Design the swinging jaw of long-nose locking pliers: it opens 46 degrees, grips with 400 N at its tips, cuts wire, and is wanted 200,000 times a year. With the jaw pivot as datum (x rearward, y toward the palm), 4 mm rivets pass through it at (0, 0) and at (−1, −20), where a handle pushes it shut with 1.4 kN; both handles straddle it with 4.86 mm between their cheeks, and a spring of 0.6 mm wire, with a hook 2.8 mm wide inside, pulls it open with up to 16 N from (1.1, −12.2) toward (46.7, 8.4). The fixed jaw meets it on a line running forward from the pivot, 11.4 degrees away from the palm, with a toothed pad from 18.6 to 63.5 mm out, 5 to 9.4 mm wide and hollowed at the rear for round work, and a flat anvil 2.4 mm wide from 8.5 to 18.6 mm, which lies back from that line by 0.7 degrees about the pivot, so that the tips meet first.

Two pivots, a spring, a toothed pad and a blade all sit on one plate, which suits a drop forging. It is 42CrMo4, hardened through and nickel plated, because the tips are slender and the blade needs an edge.

The plate is 4.76 mm thick and keeps 0.1 mm of play between the cheeks. Its pivot holes are 4.1 mm, 0.1 mm over the rivets.

The pad mirrors the fixed one: 5 mm wide at the tip, 9.4 mm at the rear, with 1.1 mm teeth in front and 1.8 mm teeth in a hollow. They run straight across for the broach.

The blade is bevelled at 27 degrees on each side down to a 0.3 mm land, and faces the middle of the anvil. When the tips touch it still stands 0.1 to 0.2 mm off, and it closes as the jaws flex.

The spring's eye is 2.7 mm across. The small hook can't reach round 4.76 mm of steel, so a sloping recess, 4 mm wide and open at the rear edge, thins the rim from the far side to about 2.4 mm at the eye.

The part in CadQuery (millimetres):

```python
"""Moving jaw."""

from math import cos, radians, sin, sqrt, tan
import cadquery as cq

JAW_PIVOT = (0, 0)
HANDLE_PIVOT = (-1, -20)
PLATE = 4.76
RIVET_PLAY = 0.1
PIVOT_RIVET = (4, 3.5, 6, 1.4)
HOLE = PIVOT_RIVET[0] + RIVET_PLAY
JAW_ANGLE = 11.4
TIP, OVAL, PAD_END, CUTTER_END = -63.5, -37.5, -18.6, -8.5
TIP_W, PAD_TAPER, DRAFT, PAD_DRAFT = 5, 2.8, 5, 15  # width, taper and drafts
TIP_GAP, FACE_ANGLE, OVAL_R, OVAL_TOP, BROACH_W = 0.1, 3.2, 25, (-27.5, 3.45), 20
FINE_TEETH, OVAL_TEETH = (-61.7, 1.1, 22, 0.45), (-36.3, 1.8, 9, 0.65)  # first root, pitch, count, depth
BLADE = (0.3, 27)
EYE, EYE_D = (1.1, -12.2), 2.7
RECESS_L, RECESS_W, RECESS_SLOPE = 10, 4, 12  # thins the eye's rim from the far side, so that the spring's hook goes round it
MOVING_JAW_HOLES = [(JAW_PIVOT, HOLE), (HANDLE_PIVOT, HOLE), (EYE, EYE_D)]
PAD = [(TIP - 2, -2, 0), (PAD_END, -2, 0), (PAD_END, 7.4, 5.5), (TIP - 2, 2.4, 0)]
BITE = [(TIP, -1, 0.6), (OVAL, 0.5, 5), (OVAL_TOP[0], 3, 20), (PAD_END - 1, 0.6, 0.6), (PAD_END - 0.6, -1, 0.6),
        (CUTTER_END, -1, 2), (CUTTER_END + 2, 0.8, 1)]  # the gripping side as forged, with stock for the broach
MOVING_JAW = [(-2.8, 3.9, 3.9), (4.3, 3.9, 4.4), (4.3, -24.4, 4.5), (-2.2, -24.4, 4.5),
              (-11.5, -18.5, 26), (-61.6, -15.1, 1.2)]  # ear round the jaw pivot
SPRING_ANGLE = 24.3


def turn(axis, angle):
    """A turn about an axis through the origin."""
    return cq.Location((0, 0, 0), axis, angle)


def outline(corners):
    """A closed wire with rounded corners."""
    wire = cq.Workplane("XY")
    points = [cq.Vector(x, y, 0) for x, y, _ in corners]
    for i, (corner, (_, _, radius)) in enumerate(zip(points, corners)):
        back = (points[i - 1] - corner).normalized()
        ahead = (points[(i + 1) % len(points)] - corner).normalized()
        half = back.getAngle(ahead) / 2
        start = corner + back * (radius / tan(half))
        wire = wire.lineTo(start.x, start.y) if i else wire.moveTo(start.x, start.y)
        if radius:
            middle = corner + (back + ahead).normalized() * (radius / sin(half) - radius)
            end = corner + ahead * (radius / tan(half))
            wire = wire.threePointArc((middle.x, middle.y), (end.x, end.y))
    return wire.close()


def drafted(corners, angle):
    """An outline that rises from the forging's parting with draft."""
    return outline(corners).extrude(5, taper=angle)


def on_jaw(along, across, radius=0):
    """A corner given along and across the jaws' line."""
    a = radians(JAW_ANGLE)
    return along * cos(a) + across * sin(a), along * sin(a) - across * cos(a), radius


def crest(along):
    """How far the crests of the teeth stand off the jaws' line."""
    if along <= OVAL:
        return TIP_GAP / 2 + (along - TIP) * tan(radians(FACE_ANGLE))
    return OVAL_TOP[1] - OVAL_R + sqrt(OVAL_R**2 - (along - OVAL_TOP[0]) ** 2)


def tooth_cut():
    """What the broach takes off: straight teeth, the toothed oval and the cutter's face."""
    line = [(TIP - 1, -BROACH_W), (TIP - 1, TIP_GAP / 2), (TIP, TIP_GAP / 2)]
    for first, pitch, count, depth in (FINE_TEETH, OVAL_TEETH):
        for root in (first + i * pitch for i in range(count)):
            line += [(root - depth, crest(root - depth)), (root, crest(root) + depth), (root + depth, crest(root + depth))]
    line += [(PAD_END - 0.6, crest(PAD_END - 0.6)), (PAD_END - 0.2, 0), (CUTTER_END + 2, 0), (CUTTER_END + 2, -BROACH_W)]
    return [on_jaw(*point)[:2] for point in line]


def jaw_forging(corners, thickness):
    """A drafted plate with a wider, tapering pad."""
    flank = cq.Plane(turn((0, 0, 1), JAW_ANGLE) * cq.Location((TIP, 0, TIP_W / 2)) * turn((0, 1, 0), -PAD_TAPER))
    below_flank = cq.Workplane(flank).rect(-3 * TIP, -3 * TIP).extrude(-10)
    pad = drafted([on_jaw(*c) for c in PAD], PAD_DRAFT).translate((0, 0, thickness / 2)).intersect(below_flank)
    return (
        cq.Workplane("XY")
        .box(-3 * TIP, -TIP, thickness / 2, centered=(True, True, False))
        .union(pad)
        .intersect(drafted([on_jaw(*c) for c in BITE] + corners, DRAFT))
        .mirror("XY", union=True)
    )


def eye_recess():
    slope = cq.Plane(cq.Location((*EYE, 0)) * turn((0, 0, 1), SPRING_ANGLE) * turn((0, 1, 0), -RECESS_SLOPE))
    return (
        cq.Workplane(slope)
        .center((RECESS_L - RECESS_W) / 2, 0)
        .slot2D(RECESS_L, RECESS_W)
        .extrude(-PLATE, taper=-RECESS_SLOPE - DRAFT)
    )


land, angle = BLADE
run = (PLATE - land) / 2 / tan(radians(angle))
bevels = (
    cq.Workplane("YZ", origin=(PAD_END, 0, 0))
    .polyline([(0, land / 2), (-2 * run, PLATE - land / 2), (0, PLATE)])
    .close()
    .extrude(CUTTER_END - PAD_END)
    .mirror("XY", union=True)
    .rotate((0, 0, 0), (0, 0, 1), JAW_ANGLE)
)

part = (
    jaw_forging(MOVING_JAW, PLATE)
    .cut(eye_recess())
    .cut(cq.Workplane("XY").polyline(tooth_cut()).close().extrude(6, both=True))
    .cut(bevels)
)
for place, diameter in MOVING_JAW_HOLES:
    part = part.cut(cq.Workplane("XY").moveTo(*place).circle(diameter / 2).extrude(PLATE, both=True))

result = part
```
